- Slides on a water cannon's nozzle. Forward it gathers a cone of water into a solid jet; drawn back it lets the cone open into fog.
- Datum: the nozzle's mouth. Travel 30 mm; drawn back, the sleeve must not stand ahead of the mouth.
- Nozzle: 95.94 outside, hard anodised aluminium, with an O-ring 30 mm behind the mouth in a 90 mm groove, cord 3.5. A 120 mm hub starts 105 behind the mouth.
- An actuator pushes with 750 N, 105 mm off the axis, through a plate on the sleeve's rear end. Plate and screw heads take 13 mm.
- The sleeve must not jam from this offset push.
- Water at 37 m/s strikes its inside; dirt and frost outside.
- 40 a year.

Jamming decides the length. With hub, plate and screw heads in the way about 92 mm are free, and I use 90. Fully forward, 54 mm still guide on the nozzle. A push 105 mm off the axis then locks only if friction exceeds 54 / (2 × 105) = 0.26. Plain hard-anodised faces can reach 0.3 to 0.5 on each other, even wet, and would then jam. So the hard anodising of both sleeve and nozzle must be sealed with PTFE, which should keep friction at 0.2 or less, but it has to be tested.

The sleeve is turned from 6061-T6 tube and hard anodised against wear and corrosion. The bore is 96.1, which runs 0.16 mm free and squeezes the O-ring by 13 %. The O-ring stays covered at both ends of travel. A 3 mm taper at the rear lets the sleeve pass over it without cutting it.

Outside it is 120, level with the hub. The 12 mm wall has room for four blind M5 threads in the rear face, with about 3.5 mm of metal on either side.

CAD program (build123d, mm):

```python
"""Pattern sleeve. Forward it turns the cone of water into a jet; drawn back it lets it open into fog.

z = 0 is its rear end and z points forward; drawn back, its front end at z = 90 is level with the nozzle's mouth."""

from math import cos, radians, sin, tan
from build123d import *

def polar(r, angle, about=(0, 0)):
    return about[0] + r * cos(radians(angle)), about[1] + r * sin(radians(angle))


COARSE = {4: 0.7, 5: 0.8, 6: 1, 8: 1.25, 10: 1.5, 12: 1.75, 16: 2}
SLEEVE_TAP = 12
NOZZLE_D = 96
NOZZLE_HUB = 120
SLEEVE_L = 90
SLEEVE_SCREWS = [polar(54, 45 + 90 * i) for i in range(4)]


def turned(profile):
    """A body of revolution about z, from (diameter, z) corners."""
    with BuildPart(mode=Mode.PRIVATE) as body:
        with BuildSketch(Plane.XZ):
            Polygon(*[(d / 2, z) for d, z in profile], align=None)
        revolve(axis=Axis.Z)
    return body.part


def tapped_end(d, depth, z, way):
    """Profile corners of a blind tapped hole in the face at z, from the drill's point outward."""
    core, drilled = round(d - COARSE[d], 1), depth + 4 * COARSE[d]
    return [(0, z + way * (drilled + core / 2 / tan(radians(70)))), (core, z + way * drilled), (core, z + way * depth), (d, z + way * depth), (d, z)]


d = NOZZLE_D + 0.1
with BuildPart() as sleeve:
    add(turned([(d + 2, 0), (NOZZLE_HUB - 2, 0), (NOZZLE_HUB, 1), (NOZZLE_HUB, SLEEVE_L - 3), (NOZZLE_HUB - 6, SLEEVE_L), (d + 2, SLEEVE_L), (d, SLEEVE_L - 1), (d, 3)]))
    for x, y in SLEEVE_SCREWS:
        with Locations((x, y, 0)):
            add(turned([*tapped_end(5, SLEEVE_TAP, 0, 1), (0, 0)]), mode=Mode.SUBTRACT)

result = sleeve.part
```
